- 4,000 a year, two in each air cylinder, one at each end of the piston set.
- Task: stop the moving piston and load at the end of the stroke, without metal touching metal.
- Seat, measured from its floor: 42 mm bore, 2 mm deep, with an undercut 43.2 mm across and 1.2 mm high at the floor. The part must hold itself in there.
- First contact with the flat end face: 3.5 mm above the floor. Metal would meet 1.5 mm later.
- Keep clear of a 26 mm nut recess in the middle.
- Energy: 1 J a blow, while air and weight push with up to 2.45 kN. Peak force must stay below 10 kN.
- At rest against the end face, air arriving outside the ring must reach the space inside it.
- Lithium-soap grease, -10 to 60 °C.

Energy and travel set the stiffness. Channels and draft ignored, a ring of 42 x 30 mm has 679 mm² of area. In urethane of 90 Shore A, taken at 35 MPa, its rate is 35 x 679 / 3.5 = 6.8 kN/mm. The worst blow then peaks at 2.45 + √(2.45² + 2 x 6.8 x 1) = 6.9 kN and squeezes it by 1.0 mm of the 1.5 mm available. The modulus is assumed, so this needs a test.

Injection moulding suits the soft material and 4,000 pieces a year. A 43 mm bead, 1 mm high, snaps past the seat's 42 mm mouth, so no glue is needed. The mould parts at the bead, the widest point, and the walls above it have 2 degrees of draft.

Six radial channels, 2.5 mm wide and 0.8 mm deep, cross the striking face. They let air under the seated piston, so that it acts on the middle as well when the stroke starts.

CAD program (CadQuery, mm):

```python
"""Bumper."""

import math
import cadquery as cq

LEAD = 0.5  # chamfer of the bead, and radius of the striking face's edges
BUMPER_ID, BUMPER_OD, BUMPER_H = 30, 42, 3.5
BEAD_D, BEAD_H = BUMPER_OD + 1, 1
CHANNELS, CHANNEL_W, CHANNEL_DEPTH = 6, 2.5, 0.8  # let air under the seated piston
DRAFT = 2  # of the walls, degrees


def tan(degrees):
    return math.tan(math.radians(degrees))


lean = tan(DRAFT)
bumper = (
    cq.Workplane("XZ")
    .polyline([
        (BUMPER_ID / 2, 0), (BEAD_D / 2 - LEAD, 0), (BEAD_D / 2, LEAD), (BEAD_D / 2, BEAD_H), (BUMPER_OD / 2, BEAD_H),
        (BUMPER_OD / 2 - lean * (BUMPER_H - BEAD_H), BUMPER_H), (BUMPER_ID / 2 + lean * BUMPER_H, BUMPER_H),
    ])
    .close()
    .revolve(360, (0, 0), (0, 1))
    .faces(">Z").edges().fillet(LEAD)
)

channel = (
    cq.Workplane("XZ", origin=(0, 0, BUMPER_H))
    .ellipse(CHANNEL_W / 2, CHANNEL_DEPTH)
    .extrude(BEAD_D / 2)
)
for k in range(CHANNELS):
    bumper = bumper.cut(channel.rotate((0, 0, 0), (0, 0, 1), k * 360 / CHANNELS))

result = bumper
```
